Side camera of an underwater robot: design its watertight can, open at the front, 120 a year. Sea water, 4.5 bar outside.

Datum: centre of the front face, z outward, mm.
- Glass dome: flange 39 across, 2 thick, standing at z −4 on an O-ring 35 × 1.5. A ring threaded M44 × 0.75 holds it and bottoms at z −4.
- Camera: flange 32 across, 2 thick, its back at z −8.5, with two M2 screws at (±13, 0). Its body behind is 20 across and 8 long. Plug and slack lead need 14 more, and up to 30 in y.
- Connector: M10 × 1, thread 6 long, in the middle of the back.
- Shell: a pocket 48.4 across; its floor meets the can at z −37, with M3 screws from behind at (±16, 0).

Dome, thread, seal and connector share one axis, so the can is turned from aluminium 6061-T6, 48 mm across and 37 mm long. The camera's room, O-ring groove and small threads follow by milling and tapping, and it is hard anodised.

The front is threaded M44 × 0.75 with a relief at the seat, so the ring can bottom. The groove, 2.2 × 1.15 mm, squeezes the 1.5 mm cord by 23 %. A 32.4 mm bore leads to a shelf at z −8.5 for the camera's flange.

Behind the shelf the room is a slot, 32 mm in y but only 21 mm in x. A round room of 32 mm would run into the M3 screws at x ±16; the slot leaves 4 mm of metal beside them, so their blind threads cannot leak. It ends at z −31, which leaves 14.5 mm behind the camera and a 6 mm back, the length of the connector's thread.

The model, in CadQuery:

```python
"""Camera can."""

import cadquery as cq

SIDES = (-1, 1)
PITCH = {2: 0.4, 3: 0.5, 4: 0.7, 5: 0.8, 6: 1.0, 10: 1.5}  # metric coarse
FINE_GROOVE = (2.2, 1.15)  # width and depth for a 1.5 mm O-ring
CAP_TAP = 6.5
SMALL_DOME = (16.5, 16.5, 44)
PORT_DEPTH = 4
LENS_SCREW = 13
RING_RELIEF = (0.2, 1.2)


def tap_drill(d):
    return round(d - PITCH[d], 1)


def tapped(plane, places, d, depth):
    """Blind tapped holes below a plane, with their deeper core holes."""
    core, deep = tap_drill(d) / 2, depth + 2 * PITCH[d]
    return (
        cq.Workplane(plane)
        .pushPoints(places)
        .circle(d / 2)
        .extrude(-depth)
        .pushPoints(places)
        .circle(core)
        .extrude(-deep)
    )


def seal_groove(inner, top):
    """For a 1.5 mm O-ring in a face."""
    outer, floor = inner + FINE_GROOVE[0], top - FINE_GROOVE[1]
    return [(outer, top), (outer, floor), (inner, floor), (inner, top)]


def ring_seat(d):
    """A fine thread for a retainer below z = 0, with its relief."""
    deep, wide = RING_RELIEF
    return [(d / 2, 0), (d / 2, wide - PORT_DEPTH), (d / 2 + deep, wide - PORT_DEPTH), (d / 2 + deep, -PORT_DEPTH)]


CAN_R, CAN_DEPTH, CAN_SHELF, CAN_BORE, CAN_GROOVE, CAN_SCREW, CAN_TAP = 24, 37, 8.5, 32.4, 17.4, 16, 5  # side camera's can
CAN_ROOM, CAN_WELL = 31, (32, 21)  # depth, length and width of the room for the camera, its plug and a loop of slack

profile = [
    (5, -CAN_DEPTH),
    (CAN_R - 0.5, -CAN_DEPTH),
    (CAN_R, 0.5 - CAN_DEPTH),
    (CAN_R, -0.5),
    (CAN_R - 0.5, 0),
    *ring_seat(SMALL_DOME[2]),
    *seal_groove(CAN_GROOVE, -PORT_DEPTH),
    (CAN_BORE / 2, -PORT_DEPTH),
    (CAN_BORE / 2, -CAN_SHELF),
    (5, -CAN_SHELF),
]
shelf = cq.Plane(origin=(0, 0, -CAN_SHELF), xDir=(1, 0, 0), normal=(0, 0, 1))
back = cq.Plane(origin=(0, 0, -CAN_DEPTH), xDir=(1, 0, 0), normal=(0, 0, -1))

can = (
    cq.Workplane("XZ")
    .polyline(profile)
    .close()
    .revolve(360, (0, 0, 0), (0, 1, 0))
    .cut(cq.Workplane("XY").slot2D(*CAN_WELL, 90).extrude(-CAN_ROOM))
    .cut(tapped(shelf, [(s * LENS_SCREW, 0) for s in SIDES], 2, CAN_TAP))
    .cut(tapped(back, [(s * CAN_SCREW, 0) for s in SIDES], 3, CAP_TAP))
)

result = can
```
